- Turning part and handle of a small air valve, worked by one hand of a weak patient: a quarter turn between open and shut, with the setting visible.
- Datum: the barrel's axis is z; the air ports lie along y at z = 0.
- Rubber liner, greased: z = -3.5 to 3.5, bore 6.7 mm at the ports, widening upward by 1 in 40. It wants about 0.2 mm of squeeze a side.
- Barrel: ends at z = -6 and 6, 11.5 mm outside. Its bore is 8.8 mm at z = 0 on the same taper, and 7.3 mm near the bottom.
- Stops: two pieces of rim up to z = 9, spaced to let a 2.4 mm wide bar swing 90°.
- Below: a 1.3 mm disc with a 2.6 mm hole and a 4.4 mm countersink, 0.8 mm deep.
- Air: -60 kPa to 1 bar.
- 150,000 a year.

Acetal slides well on greased rubber and keeps its size, so plug and handle can be one moulding. The stem is 7.1 mm at the ports with the liner's taper, which gives the 0.2 mm squeeze. A 2.6 mm passage runs across it. Above the liner the stem widens to 8.6 mm and is guided by the barrel with 0.15 mm of play a side.

The handle is 27 mm long and lies in line with the passage: along the tube means open. Its length keeps the effort low; even 0.1 N m would take only 7.4 N at the end. Two lugs, 2.4 mm wide, ride on the barrel and meet the rim at both ends of the quarter turn.

A 2.4 mm stud at the foot is staked into the disc, since the taper would let the plug rise. The hub is hollow down to 1.3 mm above the passage, which keeps its walls even.

CAD program (CadQuery, mm):

```python
"""Valve plug. The stud at its foot is staked into the retainer."""

import math

import cadquery as cq

STUD_D = 2.4
STUD_HOLE = 2.6
STUD_HEAD = (4.4, 0.8)
DRAFT = 1
BARB_BORE = 2.6
VALVE_D = 11.5
VALVE_HALF = 6
VALVE_BORE = 8.8
VALVE_TAPER = 1 / 40
PLUG_D = 7.1
LUG = 2.4
PLUG_PLAY, RETAINER_DISC = 0.15, 1.3
HANDLE_LENGTH, HANDLE_WIDTH, HANDLE_BLEND, HUB_D, HANDLE_LOW, HANDLE_TOP = 27, 3.6, 3, 9, 9.5, 14


def spun(points):
    """The solid of revolution about Z of an outline in the XZ plane."""
    return cq.Workplane("XZ").polyline(points).close().revolve(360, (0, 0, 0), (0, 1, 0))


def stud_end(staked, under):
    """The outline of a stud's end. As moulded it stands out of the face under by the volume of its head; a hot punch stakes it flush."""
    r, hole, head, deep = STUD_D / 2, STUD_HOLE / 2, STUD_HEAD[0] / 2, STUD_HEAD[1]
    tip = under + deep - deep * (hole ** 2 + hole * head + head ** 2) / (3 * r ** 2)
    return [(r, under + deep), (hole, under + deep), (head, under), (0, under)] if staked else [(r, tip + 0.2), (r - 0.3, tip - 0.1), (0, tip - 0.1)]


def coned(d, z):
    """The corner at height z of a drafted face that is d across at the ports."""
    return (d + VALVE_TAPER * z) / 2, z


def plug_core():
    """The hollow in the handle's hub."""
    return spun([(0, 2.6), (1.7, 2.6), (1.8, VALVE_HALF + 1.5), (2.6, VALVE_HALF + 2), (2.8, HANDLE_TOP), (0, HANDLE_TOP)])


def handle_outline(z):
    """The outline of the handle and its hub at height z, drawn in by the draft below the top."""
    inset = (HANDLE_TOP - z) * math.tan(math.radians(DRAFT))
    half, hub, blend = HANDLE_WIDTH / 2 + 0.1 - inset, HUB_D / 2 + 0.2 - inset, HANDLE_BLEND + inset
    end = HANDLE_LENGTH / 2 - HANDLE_WIDTH / 2 - 0.1
    # the blend's centre, and where the blend meets the hub
    cx = half + blend
    cy = math.sqrt((hub + blend) ** 2 - cx ** 2)
    x, y = cx * hub / (hub + blend), cy * hub / (hub + blend)
    return (
        cq.Workplane("XY", origin=(0, 0, z))
        .moveTo(x, -y)
        .threePointArc((hub, 0), (x, y))
        .tangentArcPoint((half, cy), relative=False)
        .lineTo(half, end)
        .threePointArc((0, end + half), (-half, end))
        .lineTo(-half, cy)
        .tangentArcPoint((-x, y), relative=False)
        .threePointArc((-hub, 0), (-x, -y))
        .tangentArcPoint((-half, -cy), relative=False)
        .lineTo(-half, -end)
        .threePointArc((0, -end - half), (half, -end))
        .lineTo(half, -cy)
        .tangentArcPoint((x, -y), relative=False)
        .close()
        .val()
    )


staked = True

low, step = -VALVE_HALF - PLUG_PLAY, VALVE_HALF - 1
foot, journal = coned(PLUG_D, low + 0.8), coned(VALVE_BORE - 2 * PLUG_PLAY, step)
stem = spun([*stud_end(staked, low - RETAINER_DISC)[::-1], (STUD_D / 2 + 0.03, low), (foot[0] - 0.4, low), foot, coned(PLUG_D, step), journal, (HUB_D / 2, HANDLE_TOP), (0, HANDLE_TOP)])
core = plug_core()
passage = cq.Workplane("XZ").circle(BARB_BORE / 2).extrude(VALVE_BORE, both=True)

handle = cq.Workplane(obj=cq.Solid.makeLoft([handle_outline(HANDLE_LOW), handle_outline(HANDLE_TOP)], True))

# the two lugs that ride on the barrel and meet its stops
lugs = (
    cq.Workplane("XY", origin=(0, 0, HANDLE_LOW))
    .rect(LUG, VALVE_D)
    .extrude(VALVE_HALF + PLUG_PLAY / 2 - HANDLE_LOW, taper=DRAFT / 2)
)

result = stem.union(handle).union(lugs).cut(core).cut(passage)
```
